Where an arm's power lead enters a drone's hub, rain can creep in between the printed shell and the electrical socket. The shell ends in a round snout, 23 mm outside and 16 mm inside. Facing it, 2 mm away on the same axis, is the flat back of the socket insert, 23 mm across. Its three contact wells open only on the other side, towards the arm. A 5 mm lead passes through the middle. Both faces sit in a 34 mm bore, and screws elsewhere set their distance. There are six such places on each of 60 aircraft, so 360 a year.

Two flat faces at a fixed distance call for a soft face seal. The printed shell varies by tenths of a millimetre, which foam takes up and a hard ring would not.

I use closed-cell foam, 3 mm thick. In the 2 mm gap it is squeezed by a third. Its face is 214 mm², so at about 0.05 MPa it pushes back with only 11 N and does not strain the snout.

The outside matches the two 23 mm faces. The 16 mm bore matches the snout and leaves 5.5 mm all round the lead. The ring is laser cut from self-adhesive sheet and stuck to the snout before the socket goes on.

CAD program (build123d, mm):

```python
"""Ring gasket."""

from build123d import *

CENTRE = [(0, 0)]
RING_SEAL = (23, 16, 3)
HUB = Location()


def rod(d, z0, z1, spots=CENTRE, on=HUB, mode=Mode.ADD):
    with Locations(*[on * Pos(x, y, (z0 + z1) / 2) for x, y in spots]):
        Cylinder(d / 2, abs(z1 - z0), mode=mode)


def hole(d, z0, z1, spots=CENTRE, on=HUB):
    rod(d, z0, z1, spots, on, Mode.SUBTRACT)


def sleeve(outside, bore, length):
    with BuildPart() as tube:
        rod(outside, 0, length)
        if bore:
            hole(bore, 0, length)
    return tube.part


result = sleeve(*RING_SEAL)
```
